- In a crystal furnace, a heat shield hangs over the melt. This ring carries it, and makes the argon flow down inside the shield instead of round it.
- Datum: underside of the steel hanger, a plate 20 mm thick with a hole of 946 mm. The ring hangs in that hole.
- Heat shield: body 760 mm across, passing down through the ring; its rim, 880 mm across, must rest at +20 mm. Shield, cone and insulation weigh about 80 kg.
- Hot zone's top ring: bore 950 mm, from -130 to -90 mm with the shield down. Shield and hanger rise 200 mm, and the passage must stay covered.
- The crucible's holder, 869 mm across, can rise into the ring. Gas must pass beside it.
- The lid brings the ring in from above.
- Argon and silicon monoxide, up to 1,450 °C. 30 a year.

What decides the length is the stroke. Raised by 200 mm, the hanger's underside stands 290 mm above the top ring's upper face. A skirt of 310 mm still dips 20 mm into the ring.

It is turned dry from an isostatically pressed graphite tube, since it works beside the melt. The outside of 944 mm leaves a 3 mm slot in the ring, narrow enough to send most of the argon down the shield. The lowest 20 mm taper in by 8 mm a side, to find the bore when the lid comes down.

The wall is 12 mm. Its 920 mm bore leaves 25 mm round the crucible's holder for the gas.

A collar 990 mm across rests on the hanger. The shield stands on an inner ledge, 20 mm thick. The ledge's hole of 762 mm centres the shield within 1 mm.

The part in CadQuery (millimetres):

```python
"""Shield skirt. Carries the shield, and runs in the hot zone's top ring over the whole stroke: the argon has to go down the cone and over the melt."""

import cadquery as cq

ZONE_MOUTH = 950
SKIRT_D, SKIRT_T, SKIRT_L = ZONE_MOUTH - 6, 12, 310

r, bore = SKIRT_D / 2, SKIRT_D / 2 - SKIRT_T

result = (
    cq.Workplane("XZ")
    .polyline([
        (bore, -SKIRT_L), (r - 8, -SKIRT_L), (r, 20 - SKIRT_L), (r, 20),
        (r + 23, 20), (r + 23, 35), (bore, 35), (bore, 20),
        (381, 20), (381, 0), (bore, 0),
    ])
    .close()
    .revolve(360, (0, 0, 0), (0, 1, 0))
)
```
